A caliper's adjusting nut must not run off the free end of its screw. This piece stops it there and covers the end.

1. The screw is M3.5 × 0.6 with a 0.3 mm chamfer. About 4 mm of its end is available.
2. The piece's place on the screw sets the tool's widest opening, so it must adjust by 0.5 mm either way before it is fixed for good.
3. The nut has a 3.5 mm thread and a flat face. It may be run up hard by finger and thumb with 0.25 N·m, which pushes with about 370 N.
4. The end is handled constantly, with oily fingers.
5. 6,000 a year.

A short cylinder with a blind thread does both jobs. It is turned and tapped from free-cutting steel bar and nickel plated.

At 5.8 mm it is well wider than the nut's thread. Inside the 0.5 mm chamfer a flat ring from 3.5 to 4.8 mm meets the nut; 370 N on its 8.5 mm² is 44 MPa.

The thread is 4.9 mm deep for 4 mm of screw, so the cap can go 0.9 mm further on, or back off, when the opening is set. The tapping drill runs on to 5.8 mm, to give the tap room for its lead. In a length of 6.8 mm that leaves a closed end 1 mm thick over the screw, provided that the hole's floor is flat, as drawn. The point of an ordinary 118° drill would reach 0.9 mm deeper and leave only 0.1 mm, so that drill stops at 4.9 mm of full diameter and a flat-ended one finishes the hole. Both rims are chamfered for the fingers.

The nut, run up hard, drags the cap round the way that unscrews it. At a friction of 0.15, 370 N drags with 0.12 N·m on the ring, and the cap's own thread resists with only 0.06 N·m. So both threads are degreased and the cap goes on with permanent thread-locking compound, is set to the opening while that is wet, and is left to cure. Even at 5 MPa of shear, 3.5 mm of thread then holds 0.34 N·m.

The part in FreeCAD (millimetres):

```python
"""End cap."""

import FreeCAD as App
import Part
from FreeCAD import Vector

THREAD_D = 3.5
TAP_DRILL_D = 2.9
CAP_D, CAP_L, CAP_CHAMFER = 5.8, 6.8, 0.5
CAP_THREAD_L = 4.9
CAP_HOLE_L = 5.8

cap = Part.makeCylinder(CAP_D / 2, CAP_L)
rims = [e for e in cap.Edges if isinstance(e.Curve, Part.Circle)]
cap = cap.makeChamfer(CAP_CHAMFER, rims)

thread = Part.makeCylinder(THREAD_D / 2, CAP_THREAD_L)
tap_drill = Part.makeCylinder(TAP_DRILL_D / 2, CAP_HOLE_L)

result = cap.cut(thread).cut(tap_drill)
Part.show(result)
```
